Along the side of a pole run slim stays that tie its fittings together in line. Please design one.

It stands between two bought spacers, 8 mm outside, whose faces are 252 mm apart. An M4 screw or stud comes through each spacer on the stay's own axis and reaches up to 12 mm past the face. These pull along the stay with about 1 kN.

The stay's axis is 33 mm from the axis of the pole's tube, which is 57 mm outside. Hands will grab the stay: allow 100 N sideways at mid-length. Outdoors, in rain. A pole has four, so 480 a year.

The stay is a plain round bar, because only its ends do any work. Bright 6061-T6 bar of 8 mm needs no turning on the outside: it is faced to 252 mm and tapped.

Eight millimetres matches the spacers, so the line runs on without a step. It also leaves 0.5 mm to the tube. A push inwards therefore soon rests on the tube. Pulled the other way, 100 N at mid-length gives at most 100 × 252 / 4 / 50.3 mm³ = 125 MPa, under half the yield.

Each end is tapped M4, 14 mm deep, 2 mm more than the longest screw reaches, so no screw bottoms before the joint is tight. The ring of metal round the thread is 37.7 mm²; 1 kN loads it to 27 MPa. Both ends are alike, so it cannot go in the wrong way round.

CAD program (build123d, mm):

```python
"""Stay."""

from collections import namedtuple
from math import radians, tan
from build123d import *

MONITOR_CLAMP_X = 362
MONITOR_CLAMP_W = 28
COUPLING_X = 662
STAY_D = 8
FERRULE_L = 10
STAY_THREAD = 14
STAY_SPAN = COUPLING_X - MONITOR_CLAMP_X - MONITOR_CLAMP_W
METRIC = {2.5: (0.45, 2.9, 5), 3: (0.5, 3.4, 6), 4: (0.7, 4.5, 7.5), 5: (0.8, 5.5, 9.5), 6: (1, 6.6, 11), 8: (1.25, 9, 14), 12: (1.75, 13.5, 20)}
DRILL_POINT = 140
X, Y, Z = Vector(1, 0, 0), Vector(0, 1, 0), Vector(0, 0, 1)
Drilling = namedtuple("Drilling", "kind at along d depth blind pitch")


def tapped(at, along, d, depth, blind=False, pitch=None):
    return Drilling("tap", Vector(at), along, d, depth, blind, pitch or METRIC[d][0])


def pilot(hole):
    """Diameter and full depth of the drill that starts a hole."""
    if hole.kind == "tap":
        return round(hole.d - hole.pitch + 0.001, 1 if hole.d > 3 else 2), hole.depth + 2 * hole.pitch
    if hole.kind == "ream":
        return round(hole.d - (0.2 if hole.d < 13 else 0.5), 1), hole.depth + 0.6
    return hole.d, hole.depth


def cut_holes(holes):
    tools = []
    for hole in holes:
        mouth = Plane(hole.at, z_dir=hole.along)
        if hole.kind == "cone":
            tools.append(Solid.make_cone(hole.d / 2, 0, hole.depth, mouth))
        elif hole.blind and hole.kind != "sink":
            d, depth = pilot(hole)
            point = d / 2 / tan(radians(DRILL_POINT / 2))
            rim = [(0, 0), (hole.d / 2, 0), (hole.d / 2, hole.depth), *([(d / 2, hole.depth), (d / 2, depth)] if d < hole.d else []), (0, depth + point)]
            tools.append(mouth * Solid.revolve(Face(Wire.make_polygon([(r, 0, z) for r, z in rim])), 360, Axis.Z))
        else:
            tools.append(Solid.make_cylinder(hole.d / 2, hole.depth, mouth))
    for tool in tools:
        add(tool, mode=Mode.SUBTRACT)


def prism(face, axis, start, end, mode=Mode.ADD):
    """Extrudes an outline drawn in (y, z), (x, z) or (x, y) along the third axis."""
    plane, way = {"X": (Plane.YZ, X), "Y": (Plane.XZ, Y), "Z": (Plane.XY, Z)}[axis]
    extrude(Pos(way * start) * (plane * face), end - start, dir=way, mode=mode)


def round_face(d, at=(0, 0)):
    return Pos(*at) * Face(Wire.make_circle(d / 2))


STAY_L = STAY_SPAN - 2 * FERRULE_L
STAY_HOLES = [tapped((0, 0, 0), Z, 4, STAY_THREAD, blind=True), tapped((0, 0, STAY_L), -Z, 4, STAY_THREAD, blind=True)]
outline = round_face(STAY_D)
thickness = STAY_L
holes = STAY_HOLES

with BuildPart() as piece:
    prism(outline, "Z", 0, thickness)
    cut_holes(holes)

result = piece.part
```
